In the power supply of a control computer, the circuit board stands 6.8 mm above an earthed steel floor. Clipped leads at up to 311 V (220 x 1.414) and screw heads 3.6 mm high point down at that floor. I need an insulating layer between them, so that a long or bent lead can't touch steel.

Measure from the middle of the board, x across and y toward the rear. The board is 134 x 100 mm. It rests on four steel posts, 4.2 mm across, at x ±61, y ±44; they are already in the floor when your part goes in. The floor is flat to x ±72 and to y -53.8, where its bends start. An earth stud at x -67, y 60 has a washer 8 mm across, which must stay on bare metal.

The air reaches about 58 °C. Nobody can see or reach the part once the board is in. We build 200 supplies a year, with one each.

Live leads must not reach the earthed floor, and the layer has to stay put where no one can check it. I cut it flat from self-adhesive polyester film: PET insulates well, bears 58 °C, and the adhesive holds it to the steel. For 200 a year a plain outline with four holes needs no forming.

The film is 138 x 104 mm, 2 mm more than the board on every side, so a lead bent up to 2 mm past the board's edge still meets film. That leaves 3 mm to the side bends, 1.8 mm to the front bend and 4 mm to the earth washer, so the film lies flat and the earth contact stays bare.

Four 5 mm holes drop over the 4.2 mm posts with 0.4 mm all round. The posts thus place the film while it is stuck down. At 0.25 mm thick it takes little of the 6.8 mm gap; about 2.9 mm of air remains under the screw heads. The corners have a 2 mm radius.

The model, in build123d:

```python
"""Supply insulator. Lies on the floor under the board's clipped leads"""

from build123d import *

PSU_BOARD = (134, 100)
PSU_BOARD_HOLES = [(x, y) for x in (-61, 61) for y in (-44, 44)]
INSULATOR_T, INSULATOR_SPARE, INSULATOR_HOLE = 0.25, 2, 5

with BuildPart() as film:
    with BuildSketch():
        RectangleRounded(*(side + 2 * INSULATOR_SPARE for side in PSU_BOARD), INSULATOR_SPARE)
        with Locations(*PSU_BOARD_HOLES):
            Circle(INSULATOR_HOLE / 2, mode=Mode.SUBTRACT)
    extrude(amount=INSULATOR_T)

result = film.part
```
